- Carries one side of a desk drawer, guides it sideways, and keeps the drawer below from tipping when it is pulled out. Turned over at the top of the pedestal, it carries no drawer.
- Datum: back plane of the pedestal's side frame. The frame stands between front and rear posts 618 mm apart, whose inner faces lie 14 mm inward of the datum.
- Two stiles, 20 mm wide, stand against the posts. Each has a housing 4 deep and 34.2 high.
- The front drawer rail is 22 thick. Its back is level with the back of the front post and has a central groove 8 deep and 8.2 wide.
- The drawer's side is 12 thick and runs 0.8 mm clear of the posts' inner faces.
- Loads: 38 N down anywhere along it; 19 N up from the drawer below.
- Thousands of dry rubbing strokes.
- 1,200 a year.

Rubbing decides the material: oak, left bare and waxed. One L-shaped piece does all three jobs. The ledge is 22 mm high, level with the drawer rail, and reaches 18 mm past the guide, enough for the 12 mm drawer side. The guide is 14 mm wide, flush with the posts, and stands 12 mm above the ledge. The flat underside holds down the drawer below.

At each end a lug 20 mm long and 4 mm proud sits in a stile's housing, so the load rests on wood and not on glue alone. An 8 mm tongue enters the drawer rail and keeps the two surfaces level. There is a tongue at both ends, so the same piece also works upside down.

With 38 N in the middle of the 578 mm between stiles, the ledge section alone sees 38 x 578/4 / 2,581 = 2.1 MPa. It is routed from a planed strip, grain lengthwise.

The part in CadQuery (millimetres):

```python
"""Runner. Carries and guides a drawer; upside down it is the kicker. Its lugs sit in the stiles, and either tongue in the rail."""

import cadquery as cq

DEPTH = 710
POST_W, POST_D = 42, 46
SPAN = DEPTH - 2 * POST_D
END_GAP = 0.5
TENON, TONGUE = 8, 8  # thickness; depth of a groove
RAIL_T = 22
RUNNER_W, GUIDE_H, HOUSING = 18, 12, 4
FRAME_T = 24
SETBACK = 4
STILE_W = 20
STILE_X = SPAN / 2 - STILE_W

GUIDE_W = POST_W - SETBACK - FRAME_T
RUNNER_TONGUE = SPAN + 2 * (TONGUE - END_GAP)  # length over both tongues

CENTERED = (True, False, False)

runner = cq.Workplane("XY", origin=(0, 0, -GUIDE_W - RUNNER_W)).box(
    SPAN, RAIL_T, GUIDE_W + RUNNER_W, centered=CENTERED
)
guide = cq.Workplane("XY", origin=(0, 0, -GUIDE_W)).box(
    SPAN, RAIL_T + GUIDE_H, GUIDE_W + HOUSING, centered=CENTERED
)
between_lugs = cq.Workplane("XY").box(
    2 * STILE_X, RAIL_T + GUIDE_H, HOUSING, centered=CENTERED
)
tongues = cq.Workplane(
    "XY", origin=(0, (RAIL_T - TENON) / 2, -GUIDE_W - RUNNER_W)
).box(RUNNER_TONGUE, TENON, RUNNER_W, centered=CENTERED)

result = runner.union(guide).cut(between_lugs).union(tongues)
```
